- Job: hold up the front end of a removable fuel-tank floor in a small aircraft's pod.
- Datum: rear face of a 4 mm plywood frame, on the centre line, level with the tops of two spruce flanges. The frame may be slotted.
- Flanges: one each side, 78 to 90 mm from the centre line, running back from the frame. The pod's skin is 90 mm out.
- The floor lies against the underside at the datum level. Two M4 screws come up through it, 22 mm behind the frame and 59 mm either side of centre.
- When the tank is taken out, its neck swings down here: keep a way 80 mm wide free, from 13 mm behind the frame rearward.
- Two posts stand up from the floor and come and go with it: 42 to 48 mm either side of centre, 15 to 32 mm behind the frame, and up to 24 mm above the datum.
- Load: 105 N down on each screw in a hard landing.
- Petrol may drip on it.
- 40 a year.

The screws must be undone for every tank change, so the threads sit in the part itself. Phenolic laminate takes a tapped M4, bonds well and stands petrol. It is water-jet cut from 8 mm sheet, which gives two diameters of thread, then drilled and tapped in a jig. A laser would char laminate this thick and spoil the edges for bonding.

The shape is a bar with two ears. The bar is 10 mm wide along the frame, and the ears reach 31 mm back, with 100 mm between them for the tank's neck and the floor's posts. The posts pass 2 mm inside the ears and 1 mm clear of the rounded corners. Each screw's centre lies 9 mm from the nearest edges. The inner corners have a 9 mm radius.

The ears lie on top of the flanges, so the floor's weight presses that bond shut. Two 24 mm tenons fit the frame. Even without their help the bar carries the load: 105 N × 25 mm = 2.6 N m on 10 × 8²/6 = 107 mm³ is 25 MPa.

CAD program (build123d, mm):

```python
"""Floor ledge. Lies across both spruce flanges and takes the tank floor's screws; the tank's neck swings between its ears.

x runs forward, and the frame's rear face is at x = 110; y = 0 is the centre line, and z = 0 the level of the flanges' tops.
"""

from typing import NamedTuple
from build123d import *

POD_HALF = 92
BAY_FRONT_X = 112
FRAME_T = 4
TAB, TAB_Y = 24, 40  # tenons: width, and distance of their middles from the centre line
FLOOR_SCREW_X = 88
FLOOR_SCREW_Y = 59
LEDGE_T, LEDGE_BAR, LEDGE_RIM = 8, 10, 9  # the floor's ledge: its width past the tank's neck, and round each screw


class Bore(NamedTuple):
    """A drilled hole; the place's z points out of the piece."""

    place: Location
    d: float
    depth: float = 4
    tapped: bool = False

    @property
    def room(self):
        return Solid.make_cylinder(self.d / 2, self.depth + 3, Plane(self.place * Pos(0, 0, -self.depth)))


def drill(bores):
    for bore in bores:
        add(bore.room, mode=Mode.SUBTRACT)


def window(centre, size, radius=0):
    with Locations(centre):
        RectangleRounded(*size, radius, mode=Mode.SUBTRACT) if radius else Rectangle(*size, mode=Mode.SUBTRACT)


def floor(rear, front, half, rear_tabs=(TAB_Y, -TAB_Y), front_tabs=(TAB_Y, -TAB_Y)):
    with Locations(((rear + front) / 2, 0)):
        Rectangle(front - rear, 2 * half)
    with Locations(*[(rear, y) for y in rear_tabs], *[(front, y) for y in front_tabs]):
        Rectangle(2 * FRAME_T, TAB)


FLOOR_SCREWS_AT = [(FLOOR_SCREW_X, k * FLOOR_SCREW_Y) for k in (1, -1)]
LEDGE_BORES = [Bore(Pos(x, y, LEDGE_T), 4, LEDGE_T, True) for x, y in FLOOR_SCREWS_AT]


def floor_ledge_face():
    rear, front = FLOOR_SCREW_X - LEDGE_RIM, BAY_FRONT_X - FRAME_T / 2
    with BuildSketch() as face:
        floor(rear, front, POD_HALF - 3, rear_tabs=())
        window((rear, 0), (2 * (front - LEDGE_BAR - rear), 2 * (FLOOR_SCREW_Y - LEDGE_RIM)))
        fillet([v for v in face.vertices() if v.X < front - 1 and abs(v.Y) < FLOOR_SCREW_Y], LEDGE_RIM)
    return face.face()


with BuildPart() as ledge:
    extrude(floor_ledge_face(), amount=LEDGE_T)
    drill(LEDGE_BORES)

result = ledge.part
```
